Body of a servo motor; it carries stator and front bearing and bolts to the machine. Datum: mounting face z = 0, z rearward, y up, x right from behind; mm.

- Machine: 80 square face, 70 H7 bore for a 3 high pilot, four M6 cap screws on a 90 circle, on the diagonals, heads behind.
- Lip seal 30 × 5 from z −2.8.
- Bearing 42 × 12 from z 4.5, spring washer in the 1.3 ahead; 563 N radial.
- Stator ring 75.09 outside, z 18.5 to 57.5; 7.17 N m, 83 W, 99 °C. Coil ends fill radii 23.4 to 34.7 from z 10.3. Resin is poured round them; its mandrel seats on the hub's end, z 16.
- Rear shield: 75.6 spigot with O-ring, face z 77, M4 screws at (21.1, 35.7) and every quarter turn, 2 mm dowel at (16.4, −36.7).
- Power socket: flat at y 41, centre x −3, z 66; M2 screws 24 × 15; pins need 13.6 wide, z 63.9 to 70.5.
- IP65. 20,000 a year.

Bearing, stator and machine must line up and the front must stay watertight, so I make flange, bearing hub and shell one A380 die casting and machine its seats. At 20,000 a year the die is justified.

The stator bore is 75.0, a 0.09 mm shrink fit. At 150 °C the casting grows about 0.2 mm and the ring drops in. The flange is 8 mm thick. Behind it the body's corners are cut back to a 40 mm radius, so a key reaches the M6 screws, and 10.5 mm spot faces seat their heads.

The front wall is 2.5 mm at its thinnest, with four ribs from hub to shell; only the shoulder between seal and spring washer is thinner, 1 mm. Pockets in the pilot keep that wall from becoming a thick lump. The hub narrows from 48 to 46 mm to clear the coil ends.

The socket's M2 holes are blind, with 0.8 mm of metal left below them at the thinnest place, so they can't leak past its seal. The shell has 0.5° of draft, which leaves only 1.2 mm at the rear mouth.

CAD program (CadQuery, mm):

```python
"""Housing."""

from math import cos, radians, sin, tan
import cadquery as cq

FRAME, FLANGE_T, FLANGE_R = 80, 8, 6
PILOT_D, PILOT_H = 70, 3
BOLT_CIRCLE, BOLT_HOLE = 90, 6.5
SPOT_FACE_D, SPOT_FACE_Z = 10.5, FLANGE_T - 0.2  # seats for ISO 4762 M6 heads behind the flange
POCKET_ID, POCKET_OD, SPOKE, POCKET_R = 44, 60, 9.5, 1.4
LOBE, EDGE_R = 25.5, 1.5  # half the width of each flat side; radius of its edges
HOUSING_L = 77
BODY_DRAFT = 0.5
CAST_R = 0.6
STOCK = 0.4  # left on cast faces that are machined
LEAD_IN, EDGE_BREAK = 0.5, 0.3
SCREW_NEAR, SCREW_FAR = 21.1, 35.7  # a screw's place in its lobe
SEAL_D, SEAL_W, SEAL_Z, SEAL_LIP_D = 30, 5, -2.8, 26  # lip seal TC 19 x 30 x 5
FRONT_OD = 42
WASHER_Z, FRONT_WALL_Z, FRONT_HUB_D, HUB_RIB_H = 3.2, 2.5, 48, 5.5
HUB_STEP_Z, HUB_NECK_D, HUB_END_Z = 9.5, 46, 16  # the hub narrows inside the coil ends; the potting mandrel seats on its turned end
FRONT_SPIGOT_D = 75.6
RAMP_L, RAMP_ANGLE = 1, 20  # lead-in of the bore that the rear shield's O-ring enters
SHIELD_THREAD, SHIELD_DRILL = 9.5, 12
DOWEL = (16.4, -36.7)
DOWEL_D = 2
DOWEL_IN = 4
DOWEL_DRILL = 5
WEB_T = 3
SHEET = 0.5
SHEETS = 78
STACK_Z = 18.5
STACK = SHEET * SHEETS
STACK_END = STACK_Z + STACK
STATOR_OD = 75
POWER_X, POWER_Z, PAD_Y, PAD_H = -3, 66, 41, 2
POWER_W = 28.5
POWER_L = 20
POWER_SCREWS = (24, 15)
POWER_WINDOW = (13.8, 7.8)
WINDOW_R = 2.5
WINDOW_SHIFT = 1.4
POWER_THREAD, POWER_DRILL, POWER_POINT = 2.7, 3.3, 180  # blind, so that no hole passes the gasket by


def polar(radius, angle):
    return radius * cos(radians(angle)), radius * sin(radians(angle))


def pinwheel(x, y):
    return [(x, y), (-y, x), (-x, -y), (y, -x)]


def slope(length, angle):
    return length * tan(radians(angle))


def facing_up(x, y, z):
    """A plane on top of the motor, its own y toward the flange."""
    return cq.Plane(origin=(x, y, z), xDir=(1, 0, 0), normal=(0, 1, 0))


BOLTS = pinwheel(*polar(BOLT_CIRCLE / 2, 45))
SHIELD_SCREWS = pinwheel(SCREW_NEAR, SCREW_FAR)
POWER_HOLES = [(i * POWER_SCREWS[0] / 2, j * POWER_SCREWS[1] / 2) for i in (-1, 1) for j in (-1, 1)]


def turned(*points):
    """A round feature from its (radius, z) outline; a third number rounds that corner."""
    outline = cq.Wire.makePolygon([cq.Vector(p[0], p[1], 0) for p in points], close=True)
    section = cq.Sketch().face(outline)
    for r, z, radius in (p for p in points if len(p) == 3):
        section = section.reset().vertices(cq.selectors.NearestToPointSelector((r, z, 0))).fillet(radius)
    return cq.Workplane("XZ").placeSketch(section.reset()).revolve(360, (0, 0, 0), (0, 1, 0))


def rounded(width, height, radius):
    return cq.Sketch().rect(width, height).vertices().fillet(radius)


def cut_quarters(body, tool):
    """Cut the tool from the body at each quarter turn."""
    for angle in (0, 90, 180, 270):
        body = body.cut(tool.rotate((0, 0, 0), (0, 0, 1), angle))
    return body


def corner_relief():
    """What is left out of one corner of the square, so that a key reaches the flange bolt."""
    top = FLANGE_T + HOUSING_L
    inset = slope(top, BODY_DRAFT)
    middle = LOBE - inset + FRAME / 8
    section = (
        cq.Sketch()
        .push([(middle, middle)])
        .rect(FRAME / 4, FRAME / 4)
        .reset()
        .circle(FRAME / 2 - inset, mode="s")
        .vertices("<(1,1,0)")
        .fillet(EDGE_R + 1 + slope(HOUSING_L, BODY_DRAFT))
    )
    # drawn at its wide end, and narrowing toward the flange
    return (
        cq.Workplane(cq.Plane(origin=(0, 0, top), xDir=(0, 1, 0), normal=(0, 0, -1)))
        .placeSketch(section)
        .extrude(HOUSING_L, taper=BODY_DRAFT)
        .faces("<Z")
        .edges()
        .filter(lambda e: max(e.Center().x, e.Center().y) < FRAME / 2)
        .fillet(0.5)
    )


def pilot_pocket():
    """One of the four pockets between the spokes of the pilot."""
    apex = SPOKE / 2 / cos(radians(45))  # where the sides of two spokes meet
    section = (
        cq.Sketch()
        .circle(POCKET_OD / 2)
        .circle(POCKET_ID / 2, mode="s")
        .polygon([(0, apex), (PILOT_D, apex + PILOT_D), (-PILOT_D, apex + PILOT_D), (0, apex)], mode="i")
        .vertices()
        .fillet(POCKET_R)
    )
    return (
        cq.Workplane("XY", origin=(0, 0, -PILOT_H - STOCK))
        .placeSketch(section)
        .extrude(PILOT_H + STOCK, taper=7)
        .faces(">Z")
        .edges()
        .fillet(0.7)
    )


def blind_hole(d, drill_d, depth, drill_depth, point=118):
    """A tapped or reamed hole down from z = 0, with its countersink and the drill's point."""
    core = drill_d / 2
    outline = [(0, 0), (d / 2 + 0.2, 0), (d / 2, -0.2), (d / 2, -depth), (core, -depth), (core, -drill_depth)]
    return turned(*outline, (0, -drill_depth - slope(core, 90 - point / 2)))


def placed(tool, plane, points):
    """The tool at each of the points on a plane."""
    shape = tool.val()
    return cq.Workplane(plane).pushPoints(points).eachpoint(lambda loc: shape.moved(loc), True)


def cored_room():
    """The room that the core leaves round the bearing hub, with four ribs from hub to shell."""
    top, floor, wall, hub = HOUSING_L + STOCK, FRONT_WALL_Z, STATOR_OD / 2, FRONT_HUB_D / 2
    neck, end = HUB_NECK_D / 2, HUB_END_Z + STOCK
    rib_top = floor - 0.5 + HUB_RIB_H
    rib = (
        cq.Workplane("XY", origin=(0, 0, floor - 0.5))
        .center((hub + wall) / 2, 0)
        .rect(wall - hub + 2, WEB_T)
        .extrude(HUB_RIB_H, taper=3)
        .faces(">Z")
        .edges("|X")
        .fillet(0.8)
    )
    room = turned((0, top), (wall, top), (wall - 0.85, floor, 0.8), (hub + 0.25, floor, 1.2), (hub, HUB_STEP_Z),
                  (neck + 0.17, HUB_STEP_Z + 1.5), (neck, end), (0, end))

    def rib_root(edge):
        """Whether a rib meets the floor, the hub or the shell at this edge."""
        c = edge.Center()
        if min(abs(c.x), abs(c.y)) > WEB_T or c.z > rib_top + 0.1:
            return False
        return c.z < floor + 0.1 or edge.Length() < HUB_RIB_H

    return cut_quarters(room, rib).edges().filter(rib_root).fillet(CAST_R)


def housing_casting():
    """Flange, front bearing hub and stator shell as they leave the die."""
    end = HOUSING_L + STOCK
    casting = (
        cq.Workplane("XY", origin=(0, 0, -STOCK))
        .placeSketch(rounded(FRAME, FRAME, FLANGE_R))
        .extrude(end + STOCK, taper=BODY_DRAFT)
    )
    casting = (
        cut_quarters(casting, corner_relief())
        .edges()
        .filter(lambda e: FLANGE_T - 0.1 < e.Center().z < HOUSING_L and max(abs(e.Center().x), abs(e.Center().y)) > FRAME / 2 - 1)
        .fillet(EDGE_R)
    )
    # pilot and its pockets
    pilot = cq.Workplane("XY", origin=(0, 0, -PILOT_H - STOCK)).circle(PILOT_D / 2 + STOCK).extrude(PILOT_H + STOCK)
    casting = cut_quarters(casting.union(pilot), pilot_pocket())
    # pad of the power socket
    pad = (
        cq.Workplane(facing_up(POWER_X, PAD_Y - PAD_H, POWER_Z + 3))
        .placeSketch(rounded(POWER_W + 2, POWER_L + 8.4, 3))
        .extrude(PAD_H + STOCK, taper=26)
    )
    # cored room
    return casting.union(pad).cut(cored_room())


PILOT_FACE = [(PILOT_D / 2 - LEAD_IN, -PILOT_H), (PILOT_D / 2, LEAD_IN - PILOT_H), (PILOT_D / 2, 0)]
SEAL_SEAT = [(SEAL_D / 2 + LEAD_IN, -PILOT_H), (SEAL_D / 2, LEAD_IN - PILOT_H), (SEAL_D / 2, SEAL_Z + SEAL_W)]
STATOR_SEAT = [(FRONT_SPIGOT_D / 2 + slope(RAMP_L, RAMP_ANGLE), HOUSING_L), (FRONT_SPIGOT_D / 2, HOUSING_L - RAMP_L), (FRONT_SPIGOT_D / 2, STACK_END + 2),
               (STATOR_OD / 2, STACK_END + 1), (STATOR_OD / 2, STACK_Z)]
FRONT_SEAT = [(FRONT_HUB_D / 2, HUB_END_Z), (FRONT_OD / 2 + LEAD_IN, HUB_END_Z), (FRONT_OD / 2, HUB_END_Z - LEAD_IN), (FRONT_OD / 2, WASHER_Z),
              (SEAL_LIP_D / 2, WASHER_Z), (SEAL_LIP_D / 2, 1)]

far, front, end = FRAME, -PILOT_H - 1, HOUSING_L + 10
housing = housing_casting()
# mounting face, pilot and seal seat
housing = housing.cut(turned((0, front), (far, front), (far, 0), *PILOT_FACE[::-1], *SEAL_SEAT, (0, SEAL_Z + SEAL_W)))
# joint face, stator seat and bearing seat
housing = housing.cut(turned((0, end), (far, end), (far, HOUSING_L), *STATOR_SEAT, (FRONT_SEAT[0][0], STACK_Z), *FRONT_SEAT, (0, 1)))
housing = housing.cut(cq.Workplane("XY").pushPoints(BOLTS).circle(BOLT_HOLE / 2).extrude(FLANGE_T + 1))
housing = housing.cut(cq.Workplane("XY", origin=(0, 0, SPOT_FACE_Z)).pushPoints(BOLTS).circle(SPOT_FACE_D / 2).extrude(HOUSING_L))
housing = (
    housing.edges()
    .filter(lambda e: abs(e.Center().z) < 0.01 and e.Center().Length > PILOT_D / 2 + 1)
    .chamfer(EDGE_BREAK)
)
joint_face = cq.Plane(origin=(0, 0, HOUSING_L), xDir=(1, 0, 0), normal=(0, 0, 1))
housing = housing.cut(placed(blind_hole(4, 3.3, SHIELD_THREAD, SHIELD_DRILL), joint_face, SHIELD_SCREWS))
housing = housing.cut(placed(blind_hole(DOWEL_D, DOWEL_D - 0.1, DOWEL_IN, DOWEL_DRILL), joint_face, [DOWEL]))
# face of the pad, window for the pins, M2 threads
pad_face = facing_up(POWER_X, PAD_Y, POWER_Z)
housing = housing.cut(cq.Workplane(pad_face).rect(POWER_W + 6, POWER_L + 6).extrude(1))
window = (
    cq.Workplane(facing_up(POWER_X, PAD_Y, POWER_Z + WINDOW_SHIFT))
    .rect(*POWER_WINDOW)
    .extrude(-8)
    .edges("|Y")
    .fillet(WINDOW_R)
)
housing = housing.cut(window)
housing = housing.cut(placed(blind_hole(2, 1.6, POWER_THREAD, POWER_DRILL, POWER_POINT), pad_face, POWER_HOLES))

result = housing
```
